Needed: 800 wheel bodies a year for a rail-borne pallet shuttle, four on each. The body carries a bonded polyurethane tyre and guides the shuttle along its rail. Depths run inward from the wheel's outer face.

- Tyre: 138 mm outside, 44 mm wide, from the outer face inward. Load 4.5 kN.
- Rail: its inner edge is at depth 42 mm. The wheel must be guided there with about 2 mm of play, reaching no more than 8 mm below the tread.
- Axle: 30 mm spigot, and a 76 mm flange whose face is at depth 15 mm, with six M8 threads on a 60 mm circle.
- A fixed bearing housing, up to 96 mm in diameter, reaches into the wheel from behind, to depth 27 mm.
- Behind the wheel a plate begins at depth 50 mm.
- The shuttle's cover stands round the wheel from depth 1 to 41 mm, with an arch 148 mm wide. It lifts off upward with the wheels in place.
- The wheel must come off from outside with the bearings left in place. Dry, dusty hall.

A wheel with a bearing housing inside it has to be a cup: a thin web near the outer face and a rim around the housing. I turn it from C45. The web is 8 mm thick, from depth 7 to 15 mm, and takes the 30 mm spigot and six 9 mm holes for M8 screws. Undoing these frees the wheel and leaves the bearings alone. The cover must be lifted off first: its arch is 148 mm wide, and the wheel's 152 mm flange does not pass it.

The cup's bore is 100 mm, so 2 mm stay free round the housing. The rim under the tyre is 123 mm outside, which leaves 11.5 mm of steel and 7.5 mm of polyurethane. Over the outer 4 mm it drops to 114 mm, so the tyre also grips a shoulder.

The guiding flange is 152 mm in diameter and 4 mm thick, from depth 44 mm. That gives 2 mm of play to the rail and 7 mm of reach below the tread. Its guiding face slopes over 1.5 mm. The wheel ends at depth 48 mm, 2 mm before the plate.

The outer face is plain round the 93 mm dish, with no seat for a cap. The shuttle has no such cap, and the heads of M8 cap screws, 8 mm high in a dish 7 mm deep, stand 1 mm proud and would keep a flat one from seating.

The model, in CadQuery:

```python
"""Aisle wheel core. z = 0 is its outer face and +z points outward, so a depth of 7 mm lies at z = -7."""

import cadquery as cq

WHEEL_D, TYRE_W = 138, 44
AISLE_RIM_D = 152
RIM_T = 4
RIM_FLANK = 1.5
WHEEL_W = TYRE_W + RIM_T
CORE_D, RIB_D, RIB_INSET = 114, 123, 4
DISH_D, WEB_T, BACK_D = 93, 8, 100
AISLE_DISH_DEPTH = 7
SPIGOT_D, WHEEL_PCD = 30, 60
LEAD_IN = 0.5
CLEARANCE = {3: 3.4, 4: 4.5, 5: 5.5, 6: 6.6, 8: 9, 10: 11}

web_back = AISLE_DISH_DEPTH + WEB_T

# (radius, z) down a stepped outside, with a lead-in on every proud corner
outside = [
    (CORE_D / 2 - LEAD_IN, 0),
    (CORE_D / 2, -LEAD_IN),
    (CORE_D / 2, -RIB_INSET),
    (RIB_D / 2 - LEAD_IN, -RIB_INSET),
    (RIB_D / 2, -RIB_INSET - LEAD_IN),
    (RIB_D / 2, -TYRE_W),
    (WHEEL_D / 2, -TYRE_W),
    (AISLE_RIM_D / 2, -TYRE_W - RIM_FLANK),
    (AISLE_RIM_D / 2, -WHEEL_W + LEAD_IN),
    (AISLE_RIM_D / 2 - LEAD_IN, -WHEEL_W),
]

# (radius, z) down the bore
inside = [
    (DISH_D / 2 + LEAD_IN, 0),
    (DISH_D / 2, -LEAD_IN),
    (DISH_D / 2, -AISLE_DISH_DEPTH),
    (SPIGOT_D / 2 + LEAD_IN, -AISLE_DISH_DEPTH),
    (SPIGOT_D / 2, -AISLE_DISH_DEPTH - LEAD_IN),
    (SPIGOT_D / 2, -web_back + LEAD_IN),
    (SPIGOT_D / 2 + LEAD_IN, -web_back),
    (BACK_D / 2, -web_back),
    (BACK_D / 2, -WHEEL_W + LEAD_IN),
    (BACK_D / 2 + LEAD_IN, -WHEEL_W),
]

core = (
    cq.Workplane("XZ")
    .polyline(outside + inside[::-1])
    .close()
    .revolve(360, (0, 0, 0), (0, 1, 0))
)

axle_holes = (
    cq.Workplane("XY", origin=(0, 0, -AISLE_DISH_DEPTH))
    .polarArray(WHEEL_PCD / 2, 0, 360, 6)
    .circle(CLEARANCE[8] / 2)
    .extrude(-WEB_T)
)

result = core.cut(axle_holes)
```
